Two posts carry the rocking platform of a lab shaker, past its plastic housing and down to the steel base. Heights are from the base's top face.

Below, an M6 screw comes up through the 3 mm base and reaches 7.4 mm into the post. Above, a rod end with a female M5 thread, 11 mm deep, sits on the post; its seat must lie at 70 mm. In between, the post passes through a 14 mm hole in the housing, with a sleeve from 44 to 51 mm. Spilt water must not get down this hole.

The post is lowered in from above with the rod end already locked on, and must be kept from turning while the screw below is tightened. Worst load at the rod end's eye, 97 mm up: 160 N down and 25 N sideways. Wet, and wiped with ethanol. 6,000 a year.

A round post that drops through a 14 mm hole and gets wet is a turned part in stainless 303, which cuts freely. At 13 mm it leaves 0.5 mm all round.

An O-ring with a 3 mm cord seals it. The groove is 9.2 mm in diameter, so the cord has (14 − 9.2)/2 = 2.4 mm of room and is squeezed by a fifth. It is 4 mm wide and centred at 47.5 mm, inside the sleeve.

The groove is the thinnest solid section. 25 N acting 51.5 mm above its lower edge, with 160 N down, gives about 19 MPa, so it costs no useful strength.

A 3 mm cross hole at 53.5 mm, just above the deck, takes a bar that stops the post from turning. The M5 thread on top is 8.5 mm deep for a locked stud, and its drill stops 3.5 mm above the cross hole. The M6 thread below is 12 mm deep. Both ends are chamfered by 0.5 mm.

The part in FreeCAD (millimetres):

```python
"""Pivot post."""

import FreeCAD as App
import Part
from FreeCAD import Vector

POST_D, POST_H = 13, 70
POST_TAPS = {5: 8.5, 6: 12}
POST_RUN_OUT = 3
GROOVE_D = 9.2
GROOVE_W = 4
GROOVE_AT = 47.5
TOMMY_D = 3
TOMMY_AT = 53.5

post = Part.makeCylinder(POST_D / 2, POST_H)
post = post.makeChamfer(0.5, [e for e in post.Edges if isinstance(e.Curve, Part.Circle)])

groove_base = Vector(0, 0, GROOVE_AT - GROOVE_W / 2)
groove = Part.makeCylinder(POST_D, GROOVE_W, groove_base).cut(
    Part.makeCylinder(GROOVE_D / 2, GROOVE_W, groove_base)
)
post = post.cut(groove)

for m, core, end, inward in (
    (6, 5, Vector(0, 0, 0), Vector(0, 0, 1)),
    (5, 4.2, Vector(0, 0, POST_H), Vector(0, 0, -1)),
):
    post = post.cut(Part.makeCylinder(m / 2, POST_TAPS[m], end, inward))  # M6 below, M5 above
    post = post.cut(Part.makeCylinder(core / 2, POST_TAPS[m] + POST_RUN_OUT, end, inward))

post = post.cut(
    Part.makeCylinder(TOMMY_D / 2, 2 * POST_D, Vector(-POST_D, 0, TOMMY_AT), Vector(1, 0, 0))
)

result = post.removeSplitter()
Part.show(result)
```
